Needed: the sharp point that a school compass turns on, 500,000 a year.

It is held in the zinc foot of a leg, in a round blind hole 1.6 mm across and 5 mm deep, reamed, with a drilled cone at the bottom. Take the foot's face as zero and the hole's axis as the axis of the piece.

It has to prick paper, stay put while the compass is twirled round it, and bear 10 N pressed straight in. A pull of 50 N must not draw it out. Because children use it, no more than 6 mm may stand out of the foot. It will be carried in school bags and touched by damp hands, so it mustn't rust.

A plain pin pressed into the reamed hole would rely on a very close fit. A straight knurl, 1.68 mm over its crests, bites into the zinc instead. It is 3 mm long, starting 1 mm inside the foot, so a 50 N pull means about 3.3 MPa of shear round it; that hold is still to be tested. The inner end tapers to 1.2 mm to find the hole. Under a push it can sink only about 0.1 mm before it rests on the drilled cone.

It stands out 5 mm: 2 mm of full wire, then a slim cone down to 0.6 mm. The last half millimetre is ground at 30° a side to a tip of 0.05 mm, which is sharp enough to prick but has more metal behind it than the slim cone would have.

C45 wire suits this: it can be cut and knurled soft, then hardened and ground. Nickel plating is there to keep off rust; that is still to be tested.

The part in OpenSCAD (millimetres):

```openscad
// Point.

$fn = 96;

PLAY = 0.2;
POINT_D = 1.6;
POINT_OUT = 5;
POINT_CONE = 3;
// the end of the cone is ground sharp at this half angle
PRICK_D = 0.6;
PRICK_ANGLE = 30;
POINT_TIP = 0.05;
// a straight knurl, drawn at its crests, bites into the reamed socket
SOCKET_L = 5;
KNURL_D = 1.68;
KNURL_Z = [-4, -1];

function slope(height, angle) = height * tan(angle);

module point_profile() {
    r = POINT_D / 2;
    crest = KNURL_D / 2;
    prick = (PRICK_D - POINT_TIP) / 2 / slope(1, PRICK_ANGLE);
    polygon([
        [0, -SOCKET_L],
        [r - PLAY, -SOCKET_L],
        [crest, KNURL_Z[0]],
        [crest, KNURL_Z[1]],
        [r, KNURL_Z[1] + PLAY],
        [r, POINT_OUT - POINT_CONE],
        [PRICK_D / 2, POINT_OUT - prick],
        [POINT_TIP / 2, POINT_OUT],
        [0, POINT_OUT]
    ]);
}

module point() {
    rotate_extrude() point_profile();
}

point();
```
